A soft safety bumper runs across each end of a small automatic vehicle. Your part holds its rubber profile on the sheet-metal end wall, and lets a dealer slide the rubber out sideways.

Measure from the wall's outer face and the bumper's centreline, 27 mm above the floor.
- The wall has M3 threads on the centreline at 60 and 180 mm either side of the middle.
- The rubber is 430 mm long. Its foot is 15 mm high and 2.8 mm thick, on a neck 11 mm high. A slit 8 mm high runs the whole length of both and lets the switch lead into the hollow rubber.
- A switch lead with a 6 × 5 mm plug enters the wall at the middle, through a split bush made for a 9.5 mm hole.

The vehicle can push against an obstacle with 144 N. Nothing rigid may stand more than 13 mm out, or lower than 12 mm below the centreline. 400 a year.

The rubber needs the same slot over its whole length, which is what an extrusion gives. I use 6063-T6, sawn to 430 mm, drilled and powder coated.

The section is 18 mm high and 7 mm deep, well inside the 13 mm limit. Its slot is 15.4 mm high and 3.2 mm deep, so the foot slides with 0.4 mm of play. The mouth is 11.4 mm: it passes the neck, while a lip on each side holds 1.8 mm of the foot. Lips and side walls are 1.3 mm thick.

A push of 144 N on 20 mm of length, all on the two side walls, presses them with 144/(2 × 1.3 × 20) = 3 MPa. If it all lands on the free edges of the lips, which reach 2 mm in from the walls, each lip bends with 72 × 2/(20 × 1.3²/6) = 26 MPa. 6063-T6 yields at about 170 MPa, so both hold. The 2.5 mm back takes four countersunk M3 screws, whose heads lie flush.

The 9.5 mm hole in the middle passes the plug first; then the split bush closes round the lead. Edges are rounded to 0.4 mm.

The model, in build123d:

```python
"""Bumper carrier."""

from build123d import *

CLEAR = {3: 3.4, 4: 4.5, 5: 5.5, 6: 6.6}
BUMPER_L = 430
BUMPER_H = 18
CARRIER_D, CARRIER_BACK, CARRIER_WALL, CARRIER_MOUTH = 7, 2.5, 1.3, 11.4  # depth, back, side walls and lips, mouth
CARRIER_SCREW_XS, BUMPER_SINK_D, CARRIER_LEAD_D = (-180, -60, 60, 180), 6.8, 9.5  # for ISO 10642 M3 and the switch lead's plug


def carrier_section():
    """x runs out from the wall's outer face, y is the height from the centreline, and z runs along the bumper from its middle."""
    left = (Align.MIN, Align.CENTER)
    with BuildSketch() as section:
        Rectangle(CARRIER_D, BUMPER_H, align=left)
        with Locations((CARRIER_BACK, 0)):
            Rectangle(CARRIER_D - CARRIER_BACK - CARRIER_WALL, BUMPER_H - 2 * CARRIER_WALL, align=left, mode=Mode.SUBTRACT)
            Rectangle(CARRIER_D, CARRIER_MOUTH, align=left, mode=Mode.SUBTRACT)
        fillet(section.vertices(), 0.4)
    return section.sketch


with BuildPart() as carrier:
    extrude(carrier_section(), amount=BUMPER_L / 2, both=True)
    with Locations(Plane.YZ.offset(CARRIER_BACK)):
        with Locations(*[(0, z) for z in CARRIER_SCREW_XS]):
            CounterSinkHole(CLEAR[3] / 2, BUMPER_SINK_D / 2, 2 * CARRIER_BACK, 90)
        Hole(CARRIER_LEAD_D / 2)

result = carrier.part
```
